- A cabinet's rounded front door turns on two upright pins. This part holds the upper pin.
- Neighbour: the cabinet's 1.2 mm steel skin above the door. Its corner is rounded, with an inner radius of 138.8 mm.
- Datum: the centre of that radius. The pin's axis lies 128 mm from it, so about 11 mm inside the skin.
- Pin: a shoulder screw, 6 mm shoulder, M5 thread 9.5 mm long, put in from below.
- Load: the door weighs about 4 kg. Someone leaning on its open edge pulls the pin sideways with 150 N.
- The pin must come out so that the door can be taken off.
- One per cabinet, 300 a year.

The skin is too thin to hold a thread, but its curve makes a good seat for a weld. So the lug is a small flat plate whose edge follows the skin.

I start from a disc of 24 mm radius round the pin and cut it along the corner's curve, 0.1 mm clear of the skin. That leaves about 45 mm of edge to weld, and 8 mm of steel between thread and skin.

It is 6 mm S235, which gives the M5 screw more than a diameter of thread; 150 N sideways is a light load for it. The screw's end comes out at the top, where nothing is in its way. Laser cutting makes the curved edge at no extra effort. The thread is tapped in a jig and masked when the cabinet is painted.

CAD program (CadQuery, mm):

```python
"""Pivot lug, placed as in the cabinet's plan: the centre of the corner's radius lies at X -445, Y 93. Z runs up from the lug's lower face, where the pin enters."""

import cadquery as cq

CABINET_X, CABINET_W, CABINET_R, SKIN_T = (-585, 580), 466, 140, 1.2
DOOR_PIVOT = (-499, 209)
PIVOT_LUG_T = 6

# The front corner of the cabinet's plan, 0.1 inside the skin
nose = (
    cq.Workplane("XY")
    .moveTo(CABINET_X[0] + CABINET_R, CABINET_W / 2 - CABINET_R)
    .circle(CABINET_R - SKIN_T - 0.1)
    .extrude(PIVOT_LUG_T)
)

# The M5 thread runs right through the lug
lug = (
    cq.Workplane("XY")
    .pushPoints([DOOR_PIVOT])
    .circle(24)
    .circle(5 / 2)
    .extrude(PIVOT_LUG_T)
    .intersect(nose)
)

result = lug
```
